Job: stiffen the corner where a worn arm support turns down behind the shoulder. Two 6061 tubes, each 38 x 16 x 1 mm, meet there in a 45 degree mitre, and the open tube ends would fold under load. Your part goes between the two cut faces and is joined permanently to both.

The upper tube leans sideways by 8 degrees while the lower one hangs plumb, so their outlines do not quite match. On the mitre plane the upper outline is 38 x 22.6 mm. The lower one is skewed and spans 40.6 mm across.

The arm bends the corner by up to 10 N m. The tubes are 1 mm apart here, measured square to the cut. Gas must be able to pass from one tube to the other during joining. Twenty a year.

A flat plate across the mitre holds all four walls of both tubes in place, so they cannot fold inward at the corner. It is 1 mm thick to fill the given gap and to match the walls it is welded to. 6061 suits the same TIG weld.

The outline has to cover both tube ends. It is 41 mm wide, because the lower tube's skewed end spans 40.6 mm. It is 23.6 mm high, which leaves 0.5 mm proud above and below the 22.6 mm section. The weld melts this edge into its bead. The corners have a 0.5 mm radius.

A 4 mm hole in the middle lets hot gas pass between the tubes. It lies in the hollow of the section, away from the welded edge. Laser cutting makes outline and hole in one step, and the piece stays bare for welding.

The part in build123d (millimetres):

```python
"""Post web."""

import math
from build123d import *

TUBE_H = 16
WEB_T, WEB_VENT = 1, 4  # welded into the mitres that carry the arm, where the bare walls would fold
SEAM = 0.5  # the web stands proud by this much above and below, and this edge melts into the weld's bead; at the sides the margin differs, as the tubes' outlines do
POST_WEB_W = 40


def cos(a):
    return math.cos(math.radians(a))


mitre = 45
width = POST_WEB_W

with BuildPart() as part:
    with BuildSketch():
        RectangleRounded(width + 2 * SEAM, TUBE_H / cos(mitre) + 2 * SEAM, SEAM)
    extrude(amount=WEB_T)
    Hole(WEB_VENT / 2)

result = part.part
```
